- When a pipe cutter's feed screw is turned back, this piece lets the screw's tip draw the roller slide open.
- Datum: the slide's mid-plane, z = 0. The slide is 23 mm wide, with cheeks outside z ±6.4.
- Near cheek: Ø3.2 clearance hole, recess Ø7, 2 mm deep. Far cheek: M3 thread, open to the outside.
- The tip has a Ø2.1 neck, 3.5 mm long, then a Ø5.8 head. The neck's axis passes 2.7 mm from this piece's axis, at z = 0.
- The tip turns while it pulls, so it must meet a smooth surface.
- Load: only the slide's friction; cutting thrust does not pass here.
- Must come out with a screwdriver and not shake loose.
- 10,000 a year, for damp sites.

A screw that crosses the neck and catches the head behind it does the job without any other part. At M3 its shank clears the neck by 2.7 − 1.5 − 1.05 = 0.15 mm, and overlaps the 2.9 mm head radius by 1.7 mm.

It is 20.7 mm long under the head, so it ends 0.3 mm inside the far face and has 4.8 mm in the thread. The thread is rolled on the last 7 mm only, which leaves plain shank where the tip rubs. The 2 mm head fills its recess and ends flush, with a 1 mm slot.

Cold heading from 23MnB4 wire wastes little metal on such a simple shape. It is hardened, tempered and blackened, and set with thread lock. Blackening alone hardly keeps rust off on damp sites, so the screw is oiled once the thread lock has cured.

CAD program (FreeCAD, mm):

```python
"""Slide screw. Here z = 0 is the underside of the head, which sits at z = 9.5 from the slide's mid-plane; the shank runs to -Z."""

import FreeCAD as App
import Part
from FreeCAD import Vector

HEAD_D = 6.6
HEAD_H = 2
SLOT_W = 1
SLOT_DEPTH = 1
SCREW_D = 3
SCREW_L = 20.7
d = SCREW_D
length = SCREW_L

head = Part.makeCylinder(HEAD_D / 2, HEAD_H)
top_edges = [e for e in head.Edges if e.CenterOfMass.z > HEAD_H - 0.01]
head = head.makeFillet(0.3, top_edges)
shank = Part.makeCylinder(d / 2, length, Vector(0, 0, -length))
slot = Part.makeBox(
    2 * HEAD_D,
    SLOT_W,
    SLOT_DEPTH,
    Vector(-HEAD_D, -SLOT_W / 2, HEAD_H - SLOT_DEPTH),
)
screw = head.fuse(shank).cut(slot).removeSplitter()

result = screw
Part.show(result)
```
